- Background: a flat cover presses on a vial's cap while a needle slides through it. This insert holds the seals for both. Heights are from the cover's underside.
- It drops in from above, into a 17 mm bore that runs from 1.15 to 4.5 mm. A plate shuts it in at 4.5 mm.
- Face seal: O-ring 10 x 1.5 mm, in a groove 1.15 mm deep. The cover forms the groove's outer wall, 12.7 mm at the mouth, undercut at 45 degrees above a 0.2 mm land. The ring must not pull out when it sticks to a cap.
- Needle: 3.5 mm shank. It needs a lip seal of 6 x 2 mm and, above that, a guide ring of 9 x 1.5 mm.
- The cap is pressed with 30 N. The gas is moist and warm.
- Both seals must be changeable by a technician.
- 100 a year.

A dovetail groove cut in one piece needs a special tool in a slot 1.2 mm wide. Split between cover and gland, each half is a plain outside or inside cut. The gland's boss is 10.3 mm across at the mouth and narrows to 8.4 mm at the groove's floor. With the cover's 12.7 mm that leaves a 1.2 mm mouth, too narrow for the 1.5 mm cord, so the ring stays in. It stands 0.35 mm proud for the cap to squeeze.

Inside, the seats are stacked: 6 mm across and 2 mm deep for the lip seal, then 9 mm and 1.5 mm for the guide. The 1 mm floor below has a 4.2 mm hole, clear of the needle.

The outside is 16.96 mm, a close slip in the bore, and the top is flush, so the plate clamps everything. Outside and both seats are turned in one chucking, to keep needle and cover on one axis. The boss follows.

CAD program (build123d, mm):

```python
"""Seal gland. About the cover's underside. It holds the face seal round its boss, and the Y-seal and the guide in its bore; it drops into the cover from above."""

from build123d import *

SIDES = (-1, 1)
STRIPPER_T = 4.5
CORD, FACE_SEAL, FACE_SEAL_DEEP, DOVETAIL = 1.5, 10, 1.15, (1.2, 0.2)  # the groove's mouth and the land of its lips; it widens at 45 degrees
DOVETAIL_MOUTH = [FACE_SEAL + CORD + s * DOVETAIL[0] for s in SIDES]
DOVETAIL_FLOOR = [d + s * 2 * (FACE_SEAL_DEEP - DOVETAIL[1]) for s, d in zip(SIDES, DOVETAIL_MOUTH)]
GLAND_D, NEEDLE_SEAL, NEEDLE_GUIDE = 17, (6, 2), (9, 1.5)  # the gland, and its seats for the Y-seal and the guide above that: diameter and depth
OUTER_NEEDLE = (3.5, 2.7, 19.5)
SLIP = 0.04  # off a turned spigot, for a reamed hole
NEEDLE_HOLE = OUTER_NEEDLE[0] + 0.7


def outline(plane, corners, radii=()):
    """A polygon; radii rounds the corners of those numbers."""
    with BuildSketch(plane) as shape:
        with BuildLine():
            Polyline(*corners, close=True)
        make_face()
        for k, radius in dict(radii).items():
            fillet(shape.vertices().sort_by_distance((*corners[k], 0))[0], radius)
    return shape.sketch


def turned(corners, radii=()):
    """Half a section for a revolve about z, from (diameter, z)."""
    return outline(Plane.XZ, [(d / 2, z) for d, z in corners], radii)


(seal, seal_h), (guide, guide_h), outside, top = NEEDLE_SEAL, NEEDLE_GUIDE, GLAND_D - SLIP, STRIPPER_T
step = top - guide_h
with BuildPart() as gland:
    revolve(turned([(NEEDLE_HOLE, 0), (DOVETAIL_MOUTH[0], 0), (DOVETAIL_MOUTH[0], DOVETAIL[1]), (DOVETAIL_FLOOR[0], FACE_SEAL_DEEP), (outside - 0.6, FACE_SEAL_DEEP), (outside, FACE_SEAL_DEEP + 0.3),
                    (outside, top), (guide + 0.6, top), (guide, top - 0.3), (guide, step), (seal + 0.6, step), (seal, step - 0.5), (seal, step - seal_h), (NEEDLE_HOLE, step - seal_h)], {3: 0.2}), Axis.Z)

result = gland.part
```
